Moist air leaves a robot's waste tank through a bulkhead and must turn down into a suction fan. We need the pipe between them.

Set the datum on the port's axis at the bulkhead's rear face, with y back and z up. The port is a 32 mm hole, with M3 threads at x ±26, z 0. The fan's neck points upward, centred at x 0, y 70; it is 37 mm outside and ends at z −42. A rubber sleeve, bore 35.4 mm relaxed, is pushed over the neck and covers z −54 to −20. Your pipe goes into its upper end, and should leave the fan free to vibrate.

From y 12 onward a steel bar passes 20 mm above the axis. The pressure inside is up to 0.1 bar below the room's. Make 2,000 a year, and don't let the passage get narrower than the port.

The pipe needs a flange, a right-angle turn and a round spigot, all airtight. One injection moulding in PP gives these without a joint, and damp air doesn't harm it.

A smooth bend would need a curved core. I use two straight cores instead, one from the flange and one from below, which meet in the corner and draw out along their own axes. Their mouths are 33.5 and 32.6 mm wide. Draft narrows the lower leg to 32.3 mm at the corner's floor, and to 32.1 mm at its sides, which reach up almost to the axis. From a 32 mm mouth it would narrow to 31.7 and 31.5 mm, and miss the port's width by up to 0.5 mm. The wider core still leaves the spigot a 2.2 mm wall above its bevel. The outside parts between two mould halves.

The horizontal leg is 38 mm outside, so its top lies 1 mm below the steel bar. The spigot is 37 mm, like the fan's neck, and stretches the sleeve by 1.6 mm. It ends at z −32: 12 mm inside the sleeve, and 10 mm short of the neck, so only rubber joins the two. A bevel leads it in. The flange tapers toward its two screws. Its bare face alone would let air leak in at the bulkhead, so it is bedded in an unbroken bead of neutral-curing silicone sealant, laid between the port and the screws before the flange is screwed on. Silicone hardly sticks to PP, but the screws keep it squeezed.

The part in build123d (millimetres):

```python
"""Elbow."""

import math
from functools import cache
from build123d import *

CUT = Mode.SUBTRACT
X, Y, Z = Vector(1, 0, 0), Vector(0, 1, 0), Vector(0, 0, 1)
SIDES = (1, -1)  # left, right
T = 3  # thickness of the bulkhead, and roughly of the flange
BULKHEAD_Y = 145
HOSE_BORE = 32
HOSE_OD = 37
FAN_AT = (50, 218)
ELBOW_DROP = 32
ELBOW_LEG = FAN_AT[1] - BULKHEAD_Y - T


def at_x(x):
    """Sketch plane across X; its coordinates are y, z."""
    return Plane((x, 0, 0), Y, X)


def at_y(y):
    """Sketch plane across Y; its coordinates are x, z, and it faces -y."""
    return Plane((0, y, 0), X, -Y)


def at_z(z):
    return Plane((0, 0, z), X, Z)


def outline(plane, corners):
    """A closed sketch through corners (u, v) or (u, v, radius)."""
    spots, ends = [Vector(c[0], c[1]) for c in corners], []
    for k, here in enumerate(spots):
        radius = corners[k][2] if len(corners[k]) > 2 else 0
        back, on = (spots[k - 1] - here).normalized(), (spots[(k + 1) % len(spots)] - here).normalized()
        half = math.radians(back.get_angle(on)) / 2
        if radius:
            middle = here + (back + on).normalized() * (radius / math.sin(half) - radius)
            ends.append([here + back * (radius / math.tan(half)), middle, here + on * (radius / math.tan(half))])
        else:
            ends.append([here])
    edges = []
    for here, after in zip(ends, ends[1:] + ends[:1]):
        if len(here) == 3:
            edges.append(Edge.make_three_point_arc(*here))
        if (after[0] - here[-1]).length > 1e-6:
            edges.append(Edge.make_line(here[-1], after[0]))
    return plane * Face(Wire(edges))


def both(half):
    """Corners of a symmetric outline from those with u >= 0."""
    return [*half, *[(-c[0], *c[1:]) for c in reversed(half) if c[0]]]


def slab(plane, corners, depth, mode=Mode.ADD):
    extrude(outline(plane, corners), amount=abs(depth), dir=plane.z_dir * math.copysign(1, depth), mode=mode)


def blend(*sections, mode=Mode.ADD):
    """A ruled loft through (plane, corners) sections."""
    loft([outline(*s) for s in sections], ruled=True, mode=mode)


def block(xs, ys, zs, mode=Mode.ADD):
    low = [min(pair) for pair in (xs, ys, zs)]
    add(Solid.make_box(*[abs(b - a) for a, b in (xs, ys, zs)], Plane(low)), mode=mode)


def rods(places, way, d, length, mode=Mode.ADD, draft=0):
    """Round bosses or holes from each place along way; with draft they narrow toward their far end."""
    tip = d / 2 - length * math.tan(math.radians(draft))
    planes = [Plane(Vector(p), z_dir=way) for p in places]
    add([Solid.make_cone(d / 2, tip, length, p) if draft else Solid.make_cylinder(d / 2, length, p) for p in planes], mode=mode)


@cache
def elbow_forms():
    """From its flange on y = 0 along Y, then down."""
    end = ELBOW_LEG + HOSE_OD / 2 + 0.5
    with BuildPart() as outer:
        for s in SIDES:  # the flange, bedded on the bulkhead in a bead of silicone sealant
            blend(*[(at_x(s * x), [(0, -half), (thick, -half), (thick, half), (0, half)]) for x, half, thick in ((0, 21, T + 0.25), (32, 7, T - 0.1))])
        rods([(0, 0, 0)], Y, HOSE_OD + 1, end)
        slab(at_z(-30), both([(30, end + 5), (30, end - 0.8), (0, end)]), 60, CUT)
        rods([(0, ELBOW_LEG, 0)], -Z, HOSE_OD, ELBOW_DROP)
        lead_in = [(HOSE_OD / 2 - 0.8, -ELBOW_DROP), (HOSE_OD / 2 + 0.4, -ELBOW_DROP), (HOSE_OD / 2 + 0.4, 3 - ELBOW_DROP)]
        revolve(outline(at_y(ELBOW_LEG), lead_in), Axis((0, ELBOW_LEG, 0), Z), mode=CUT)
    with BuildPart() as along:
        rods([(0, 0, 0)], Y, HOSE_BORE + 1.5, ELBOW_LEG + HOSE_BORE / 2 + 0.3, draft=0.5)  # ends just behind the lower core
        rods([(s * 26, 0, 0) for s in SIDES], Y, 3.4, T + 0.2)
        block((-34, 34), (-60, 0), (-23, 23))
    with BuildPart() as down:
        rods([(0, ELBOW_LEG, -90)], Z, HOSE_BORE + 1.6, 90, draft=0.5)  # still as wide as the port at its top
        add(along.part, mode=CUT)
    return outer.part, along.part, down.part


forms = elbow_forms()

with BuildPart() as piece:
    add(forms[0])
    for steel in forms[1:]:
        add(steel, mode=CUT)

result = piece.part
```
